Design the piece that hangs a gearmotor from the chassis of a small indoor robot car. Take the axle's point in the gearbox's flat inner face as datum. Two M3 bolts pass through the gearbox 8 mm behind the axle, 8.75 above and below it; the motor and its holder stick inward from 13 mm ahead of it. The chassis plate's underside is 15.5 mm below the axle and its edge 4.5 mm inward of the face, with two M3 screws 10.5 mm inward, 7 ahead and 7 behind. The gearbox's top is 11.5 mm above the axle, and a circuit board lies 17 mm above the axle. The wheel, 21.5 mm outward, pushes up with 9 N and is driven with up to 0.08 N m. Each car has a left and a right drive, which makes 6,000 pieces a year.

One shape for both hands halves the tooling. The web therefore has four bolt holes, 8 mm to either side of the axle, and each gearbox uses two. It is 24 mm wide, which stops 1 mm short of the motor's holder on either hand.

At 6,000 a year a progressive die can pierce, trim and fold it from 1.2 mm mild steel strip; zinc plating keeps rust off. The foot turns inward under the plate, so the wheel's load presses it against the plate. A 4.6 mm lip turns outward over the gearbox and stiffens the web's free edge; it ends 1.8 mm below the board.

The load bends the web with 9 x 22.1 = 199 N mm. Across the lower bolt row 17.4 mm of width is left, so the stress is 47 MPa, a third of the lowest yield. Inside bend radii equal the sheet's thickness.

CAD program (CadQuery, mm):

```python
"""Motor bracket. Origin on the axle in the face that the gearbox lies on, +y up, +z outward."""

import cadquery as cq

tyre_d = 73
axle_z = tyre_d / 2
plate_z = 21
bolt_x = 8
bolt_pitch = 17.5
bracket_t, bracket_w, bracket_bend_r, bracket_corner_r = 1.21, 24, 1.2, 2.5
lip_top, lip_reach = 15.2, 4.6
foot_face, foot_reach = plate_z - axle_z, 15.5
foot_hole_x, foot_hole_in, bracket_eye_d, bracket_hole_d = 7, 10.5, 7, 3.3

t, foot_back, lip_under = bracket_t, foot_face - bracket_t, lip_top - bracket_t
inner_r, outer_r = bracket_bend_r, bracket_bend_r + t

bracket = (
    cq.Workplane("YZ")
    .moveTo(foot_back, -foot_reach)
    .lineTo(foot_face, -foot_reach)
    .lineTo(foot_face, -t - inner_r)
    .tangentArcPoint((foot_face + inner_r, -t), relative=False)
    .lineTo(lip_top - outer_r, -t)
    .tangentArcPoint((lip_top, outer_r - t), relative=False)
    .lineTo(lip_top, lip_reach)
    .lineTo(lip_under, lip_reach)
    .lineTo(lip_under, inner_r)
    .tangentArcPoint((lip_under - inner_r, 0), relative=False)
    .lineTo(foot_back + outer_r, 0)
    .tangentArcPoint((foot_back, -outer_r), relative=False)
    .close()
    .extrude(bracket_w / 2, both=True)
    .edges("|Y and (<Z or >Z)")
    .fillet(bracket_corner_r)
)
bracket = (
    bracket.copyWorkplane(cq.Workplane("XY"))
    .rarray(2 * bolt_x, bolt_pitch, 2, 2)  # four holes, so that one bracket serves both sides
    .hole(bracket_hole_d)
    .pushPoints([(0, 0)])
    .hole(bracket_eye_d)
    .copyWorkplane(cq.Workplane("XZ", origin=(0, foot_back, 0)))
    .pushPoints([(-foot_hole_x, -foot_hole_in), (foot_hole_x, -foot_hole_in)])
    .hole(bracket_hole_d)
)

result = bracket
```
